Base plate of a quadcopter. Datum: the aircraft's centre, on the plate's upper face; y points to the nose.
- Four 23 mm square arms lie on it at 45, 135, 225 and 315°, from radius 60 outward. M3 bolts from above hold each at radii 74 and 111, with up to 1.3 kN per bolt.
- Cheeks 3 thick stand against both sides of each arm. Their tabs, 11 long and 3 high, enter the plate at radii 74.5 and 108.5.
- M3 pillars stand at (±19.5, ±58), screwed from below.
- A board stack has M3 screws from below on a 30.5 square.
- A 5 kg payload hangs below from two 20 mm straps, side by side: 150 N in a hard landing. Straps may pass above the plate only between x = 30 and 62, both sides.
- Keep |x| < 25 free beyond |y| = 70.
- Arm width varies by ±0.2. 300 a year.

The plate has to clamp four arms and hang a payload without loose nuts. I rout it from 4 mm phenolic laminate, which needs no tooling at 300 a year.

The outline is 193 square with a lobe under each arm, cut back to y = ±63.5 at nose and tail. Holes of 4.2 at the arm bolts and the board stack take knurled nuts pressed into the laminate, so one key does up each bolt. The pillar holes are plain, 3.2.

The cheek slots have 0.1 play toward the arm and 0.3 away from it, which absorbs the arm's width tolerance. Their relieved corners let the tabs seat.

Each payload strap loops over the strip between slots at x = 44 and 60. The strip is 11.5 wide. With both strap legs pulling, 150 N spread over its 46 length gives about 28 MPa, against roughly 100 for the laminate.

CAD program (CadQuery, mm):

```python
"""Lower plate, drawn up from its lower face: the brief's datum, on the upper face, is at z = 4.
A payload strap comes up through an outer slot, goes down through the inner one and crosses under the belly, clear of all boards"""

import cadquery as cq

M3_HOLE = 3.2
PRESS_NUT_HOLE = 4.2
TAB_PLAY = 0.2
MORTISE_IN, MORTISE_OUT = 0.1, 0.3  # across a tab, toward the tube and away from it: takes a tube of +-0.2 between sheets of +-0.15
MORTISE_SHIFT = (MORTISE_OUT - MORTISE_IN) / 2
RELIEF_R, RELIEF_IN = 1.0, 0.6  # corner reliefs of tabs and slots
ARM_ANGLES = (45, 135, 225, 315)  # front right, front left, rear left, rear right
TUBE = 23
ROOT_BOLTS = (74, 111)
CHEEK_T = 3
CHEEK_TABS = (74.5, 108.5)
CHEEK_TAB_L = 11
LOWER_T = 4
LOBED_QUARTER = [(82, 46.5, 2), (96.5, 61, 3), (96.5, 84, 3), (84, 96.5, 3), (61, 96.5, 3), (28, 63.5, 2)]
OUTER_SLOT_X, OUTER_SLOT_L, SLOT_W = 60, 46, 4.5
PAYLOAD_SLOT_X = 44
MID_POSTS = [(sx * 19.5, sy * 58) for sy in (1, -1) for sx in (1, -1)]
STACK = 30.5  # the standard M3 pattern of FPV board stacks
STACK_HOLES = [(sx * STACK / 2, sy * STACK / 2) for sy in (1, -1) for sx in (1, -1)]


def both_sides(half):
    return [*half, *[(-x, y) for x, y in reversed(half)]]


def lobed_blank():
    """The plate's outline, extruded, with its corners rounded."""
    quarter = [(x, y) for x, y, _ in LOBED_QUARTER]
    outline = both_sides([*[(x, -y) for x, y in reversed(quarter)], *quarter])
    blank = cq.Workplane("XY").polyline(outline).close().extrude(LOWER_T)
    for x, y, radius in LOBED_QUARTER:
        blank = (
            blank.edges("|Z")
            .filter(lambda e: abs(abs(e.Center().x) - x) < 0.01 and abs(abs(e.Center().y) - y) < 0.01)
            .fillet(radius)
        )
    return blank


def mortise(length, width):
    """A slot for a tab, relieved in its corners."""
    length, width = length + TAB_PLAY, width + MORTISE_IN + MORTISE_OUT
    reliefs = (
        cq.Workplane("XY")
        .rarray(length - 2 * RELIEF_IN, width - 2 * RELIEF_IN, 2, 2)
        .circle(RELIEF_R)
        .extrude(LOWER_T)
    )
    return cq.Workplane("XY").rect(length, width).extrude(LOWER_T).union(reliefs)


plate = lobed_blank()

# arm bolt holes and cheek slots
slot = mortise(CHEEK_TAB_L, CHEEK_T).val()
cheek_slots = (
    cq.Workplane("XY")
    .pushPoints([(r, side * ((TUBE + CHEEK_T) / 2 + MORTISE_SHIFT)) for r in CHEEK_TABS for side in (1, -1)])
    .eachpoint(lambda loc: slot.moved(loc))
)
arm_bolts = cq.Workplane("XY").pushPoints([(r, 0) for r in ROOT_BOLTS]).circle(PRESS_NUT_HOLE / 2).extrude(LOWER_T)
for angle in ARM_ANGLES:
    plate = plate.cut(cheek_slots.rotate((0, 0, 0), (0, 0, 1), angle))
    plate = plate.cut(arm_bolts.rotate((0, 0, 0), (0, 0, 1), angle))

# outer and inner strap slots
strap_slots = (
    cq.Workplane("XY")
    .pushPoints([(side * x, 0) for x in (OUTER_SLOT_X, PAYLOAD_SLOT_X) for side in (1, -1)])
    .rect(SLOT_W, OUTER_SLOT_L)
    .extrude(LOWER_T)
    .edges("|Z")
    .fillet(1.7)
)
plate = plate.cut(strap_slots)

# pillar and board stack holes
plate = plate.faces(">Z").workplane(origin=(0, 0, 0)).pushPoints(MID_POSTS).hole(M3_HOLE)
plate = plate.faces(">Z").workplane(origin=(0, 0, 0)).pushPoints(STACK_HOLES).hole(PRESS_NUT_HOLE)

result = plate
```
